Side wall of an outdoor pan-tilt camera head; it carries the tilt shaft. 200 a year.

Datum: tilt axis at the wall's outer face; x inward, y forward, z up.

- Base: top at z = −100; M4 screws at x = 6.25, y = 0, ±62.
- Folded hood: inside at y = ±86.5 and z = 64.5, bend radius 3. M3 screws at x = 6.25: on top at y = ±74, in both sides at z = −85. A 3 × 3 mm foam strip seals it, squeezed to 2.
- Shaft: 25 × 37 × 7 bearing at x = 5.5 to 12.5, slid in from inside and bonded; 25 × 32 × 4 seal outside it.
- Worm drive, inside: M4 screws from outside at y = 40.3 and 52.3, z = ±31; 0.5 mm of adjustment.
- Circuit board, inside: M3 screws from outside at y = −71 and −33, z = −31 and 45.
- A pod flange of 58 mm diameter turns 1 mm outside, and its pod 12 mm outside.
- Load: 250 N outward at the axis.

Bearing, seal and screw faces must agree in one piece, so I mill it from 6061-T6 plate and powder-coat it, with bores and threads masked. It is 12.5 mm thick, which brings its inner face level with the bearing.

A pocket leaves a 5 mm wall inside a rim. The rim gives the edge screws their thread depth, and the wall gives the worm drive and board a flat seat. A boss of 45 mm diameter stays round the 37.02 mm bearing seat, which lets the bearing slide in for bonding.

Just above the bottom rim, the load gives 250 N × 86 mm = 21.5 N m. Wall and side rims together have about 670 mm³, so the stress is 32 MPa.

The edge stops 0.4 mm short of the hood at front and back, as room for coatings. A 3 mm wide rebate along the inner edge leaves the foam 2 mm under the hood. Worm drive holes are 5 mm for M4, which gives the adjustment. The board's screws are countersunk.

The model, in build123d:

```python
"""Right cheek."""

import math
from functools import cache
from build123d import *

X, Y, Z = Vector(1, 0, 0), Vector(0, 1, 0), Vector(0, 0, 1)
SIDES = (1, -1)
PITCH = {2.5: 0.45, 3: 0.5, 4: 0.7, 5: 0.8, 6: 1, 8: 1.25}  # ISO 261 coarse
TAP_DRILL = {2.5: 2.05, 3: 2.5, 4: 3.3, 5: 4.2, 6: 5, 8: 6.8}
CLEAR = {2.5: 2.9, 3: 3.4, 4: 4.5, 5: 5.5, 6: 6.6, 8: 9}  # ISO 273 medium
SUNK = 2.24  # head of an ISO 10642 screw over its thread
LEAD_IN = 0.5
BEARING_FIT = 0.01  # clearance round the bearing in its seat, on each side


def both(half):
    """A closed outline from its right half."""
    return [*half, *[(-a, b) for a, b in reversed(half) if a]]


def grid(us, vs, *w):
    """Points mirrored to both sides of both axes."""
    return [(a, b, *w) for a in sorted({s * u for u in us for s in SIDES}) for b in sorted({s * v for v in vs for s in SIDES})]


TILT_Z = 905
HEAD_Y = 88
HEAD_Z = (797, 971)
HOOD_T = 1.5
HOOD_BEND = 3
HEAD_BASE_T, CHEEK_WALL, CHEEK_T, CHEEK_RIM = 8, 5, 12.5, 9
HEAD_FLOOR = HEAD_Z[0] + HEAD_BASE_T
CHEEK_Y = HEAD_Y - HOOD_T
CHEEK_TOP = HEAD_Z[1] - HOOD_T
CHEEK_EDGE = CHEEK_Y - 0.4  # cheeks and base leave the hood room for its bends and for both coats
CHEEK_SCREWS_Y, HOOD_TOP_Y, HOOD_LOW_Z = (-62, 0, 62), 74, 820
TILT_BEARING = (25, 37, 7)
TILT_SEAL = (25, 32, 4)
TILT_SEAT = TILT_BEARING[1] + 2 * BEARING_FIT
SETTING = 1  # oversize of the holes by which the worm's mesh is set
HOOD_SEAL = 3
HOOD_REBATE = 2
MODULE = 1.25
TEETH = 60
WORM_D = 17.5
LEAD_ANGLE = math.asin(MODULE / WORM_D)
WHEEL_D = MODULE * TEETH / math.cos(LEAD_ANGLE)
WORM_Y = -(WHEEL_D + WORM_D) / 2
WORM_SPAN, WORM_BLOCK, WORM_SCREW_Y = 26, (22, 10), 6
WORM_FEET = [(s * (WORM_SPAN + WORM_BLOCK[1] / 2), WORM_Y + t * WORM_SCREW_Y) for s in SIDES for t in SIDES]
HEAD_BOARD_AT = (-52, 912)
HEAD_BOARD_HOLES = grid([19], [38])


def pose(at, z=Z, x=None):
    """The place at a point whose own z points along z."""
    return Location(Plane(origin=at, z_dir=z, x_dir=x))


def drilled(profile, points, along):
    """A hole of this (radius, depth) outline at each point."""
    cutter = Solid.revolve(Face(Wire.make_polygon([(r, 0, z) for r, z in [(0, 0), *profile, (0, profile[-1][1])][:len(profile) + 1 + bool(profile[-1][0])]])), 360, Axis.Z)
    add([pose(at, along) * cutter for at in points], mode=Mode.SUBTRACT)


def holes(d, depth, points, along=-Z):
    drilled([(d / 2, 0), (d / 2, depth)], points, along)


def tapped(d, depth, points, along=-Z):
    """Blind threads, drilled three pitches deeper."""
    r, floor = TAP_DRILL[d] / 2, depth + 3 * PITCH[d]
    drilled([(d / 2, 0), (d / 2, depth), (r, depth), (r, floor), (0, floor + 0.6 * r)], points, along)


def countersunk(d, depth, points, along=-Z):
    rim, r = round(SUNK * d, 1) / 2 + 0.05, CLEAR[d] / 2
    drilled([(rim, 0), (r, rim - r), (r, depth)], points, along)


def cheek():
    """A side of the head, its outer face at x = 0 and the tilt axis along x. Here x points outward, against the brief's datum, so the wall lies at negative x."""
    low, high = HEAD_FLOOR - TILT_Z, CHEEK_TOP - TILT_Z
    for half, rebate, thick in ((CHEEK_EDGE, 0, CHEEK_T - HOOD_SEAL), (CHEEK_Y - HOOD_REBATE, HOOD_REBATE, CHEEK_T)):
        with BuildSketch(Plane.YZ) as side:
            Polygon(*both([(half, low), (half, high - rebate)]), align=None)
            fillet(side.vertices().group_by(Axis.Y)[-1], HOOD_BEND + 0.5 - rebate)
        extrude(side.sketch, amount=-thick)
    with BuildSketch(Plane.YZ.offset(-CHEEK_WALL)) as pocket:
        with Locations((0, (low + high + 5) / 2)):
            RectangleRounded(2 * (CHEEK_Y - CHEEK_RIM), high - low - 2 * CHEEK_RIM - 5, 6.5)
        Circle(TILT_BEARING[1] / 2 + 4, mode=Mode.SUBTRACT)
    extrude(pocket.sketch, amount=CHEEK_WALL - CHEEK_T, mode=Mode.SUBTRACT)
    r, seal = TILT_SEAT / 2, TILT_BEARING[2] + TILT_SEAL[2]
    drilled([(r + LEAD_IN, 0), (r, LEAD_IN), (r, TILT_BEARING[2]), (TILT_SEAL[1] / 2, TILT_BEARING[2]), (TILT_SEAL[1] / 2, seal), (13.5, seal), (13.5, CHEEK_T)], [(-CHEEK_T, 0, 0)], X)
    tapped(4, 9.5, [(-CHEEK_T / 2, y, low) for y in CHEEK_SCREWS_Y], Z)
    tapped(3, 5.5, [(-CHEEK_T / 2, s * HOOD_TOP_Y, high) for s in SIDES])
    for s in SIDES:
        tapped(3, 5.5, [(-CHEEK_T / 2, s * CHEEK_EDGE, HOOD_LOW_Z - TILT_Z)], -s * Y)


@cache
def make_right_cheek():
    with BuildPart() as part:
        cheek()
        holes(4 + SETTING, CHEEK_WALL, [(0, -v, -u) for u, v in WORM_FEET], -X)
        countersunk(3, CHEEK_WALL, [(0, HEAD_BOARD_AT[0] + u, HEAD_BOARD_AT[1] + v - TILT_Z) for u, v in HEAD_BOARD_HOLES], -X)
    return part.part


result = make_right_cheek()
```
